A laser cutter's bed has a central duct and a side beam on each hand, with 760 mm between their faces. This member joins duct to beam at the rear and carries the electrical bay, whose floor lies level with the duct's top. There are two places on each side. The bay is held down 690 mm from the duct's face: at the front place 70 mm behind the member's centre line, at the rear place on it. The duct is 180 mm high, with its long edges rounded to 11 mm, and the side beam ends 102 mm behind the rear centre line. Each member bears about 500 N of the bay. If one gantry drive brakes alone, it also sees 620 N along the bed at its end, and should give less than 0.01 mm. The shop is dusty but dry. The yearly need is 1,200.

Stiffness decides here. I take 200 x 150 x 8 mm tube in S235, sawn square to 760 mm and welded at both ends. With the 200 mm side along the bed, its second moment is 2.9 x 10⁷ mm⁴. With both ends held, 620 N bends it by F·L³/12EI = 0.004 mm. So short a member also shears: over the 3,000 mm² of its top and bottom walls, F·L/GA adds 0.002 mm. That makes 0.006 mm, within the 0.01 mm. The bay's 500 N causes less than 1 MPa.

Its top lies level with the duct, so the bay floor rests on both. The top seam fills the groove at the duct's rounded edge, and is ground flush. The 150 mm height stays within the duct's 180.

The hold-down point differs between the places, and on the other side of the bed the member is turned end for end. Rather than make several versions I tap three M6 holes through the top wall, at -70, 0 and +70 mm from the centre line. One of them is always right. At 70 mm they still lie on the flat, which ends at 84 where the tube's corner begins. The 8 mm wall gives the M6 thread enough depth without a nut.

The part in build123d (millimetres):

```python
"""Bay cross member, drawn as it lies on the right of the bed.

x runs from the bed's middle, so the duct's face is at 100; y from the member's centre line; z from the floor, so its top is at 420.
"""

import math
from collections import namedtuple
from itertools import pairwise
from build123d import *

X, Y, Z = Vector(1, 0, 0), Vector(0, 1, 0), Vector(0, 0, 1)
CUT = Mode.SUBTRACT
Screws = namedtuple("Screws", "kind d length grip way points")


def grid(xs, ys, zs):
    return [(x, y, z) for x in xs for y in ys for z in zs]


def pair(half, middle=0):
    return [middle - half, middle + half]


def row(count, pitch, middle=0):
    return [middle + (k - (count - 1) / 2) * pitch for k in range(count)]


FIELD_Y = 1930
STOUT = 3
SIDE_X = 960
SIDE_W = 200
SIDE_IN, SIDE_OUT = pair(SIDE_W / 2, SIDE_X)
DUCT_HALF = 100
DUCT_Z = (240, 420)
CROSS_W, CROSS_H, CROSS_WALL = 200, 150, 8
ZONE = 1000
BAR_Y = row(4, ZONE, FIELD_Y)
CROSS_Y = [410, *BAR_Y[1:], 4070]
BAY_Z = DUCT_Z[1] + STOUT
BAY_SCREWS = Screws("Button", 6, 12, STOUT, Z, grid(pair(790), (3500, CROSS_Y[-1]), [BAY_Z]))
WAYS = {"X": X, "Y": Y, "Z": Z}


def across(axis, at=0):
    """The sketch plane across an axis. Its coordinates are y, z for X; x, z for Y; x, y for Z."""
    return {"X": Plane.YZ.offset(at), "Y": Plane.XZ.offset(-at), "Z": Plane.XY.offset(at)}[axis]


def outline(points):
    """A face through the points; a third number rounds that corner."""
    corners, marks = [Vector(p[0], p[1]) for p in points], []
    for k, (p, at) in enumerate(zip(points, corners)):
        a, b = (corners[k - 1] - at).normalized(), (corners[(k + 1) % len(corners)] - at).normalized()
        r, half = p[2] if len(p) > 2 else 0, math.radians(a.get_angle(b)) / 2
        marks.append((at + a * (r / math.tan(half)), at + (a + b).normalized() * (r / math.sin(half) - r), at + b * (r / math.tan(half))) if r else (at,))
    arcs = [Edge.make_three_point_arc(*m) for m in marks if len(m) == 3]
    lines = [Edge.make_line(m[-1], n[0]) for m, n in pairwise([*marks, marks[0]]) if (m[-1] - n[0]).length > 1e-6]
    return Face(Wire(lines + arcs))


def prism(axis, points, span, mode=Mode.ADD):
    """An outline across an axis, extruded over a span."""
    return extrude(across(axis, min(span)) * outline(points), amount=abs(span[1] - span[0]), dir=WAYS[axis], mode=mode)


def rect(us, vs, r=0):
    return [(us[0], vs[0], r), (us[1], vs[0], r), (us[1], vs[1], r), (us[0], vs[1], r)]


def rounds(d, points, way, length, mode=Mode.ADD):
    """Bosses or pins that start at the points."""
    return add([Solid.make_cylinder(d / 2, length, Plane(p, z_dir=way)) for p in points], mode=mode)


def holes(d, points, way, depth):
    return rounds(d, points, way, depth, CUT)


def tube(axis, us, vs, wall, r, span):
    prism(axis, rect(us, vs, r), span)
    prism(axis, rect((us[0] + wall, us[1] - wall), (vs[0] + wall, vs[1] - wall), r - wall), span, CUT)


tapped = True

with BuildPart() as part:
    tube("X", pair(CROSS_W / 2), (DUCT_Z[1] - CROSS_H, DUCT_Z[1]), CROSS_WALL, 2 * CROSS_WALL, (DUCT_HALF, SIDE_IN))
    if tapped:
        x, y, _ = BAY_SCREWS.points[-2]
        holes(BAY_SCREWS.d, grid([x], row(3, y - BAR_Y[-1]), [DUCT_Z[1]]), -Z, CROSS_WALL)

result = part.part
```
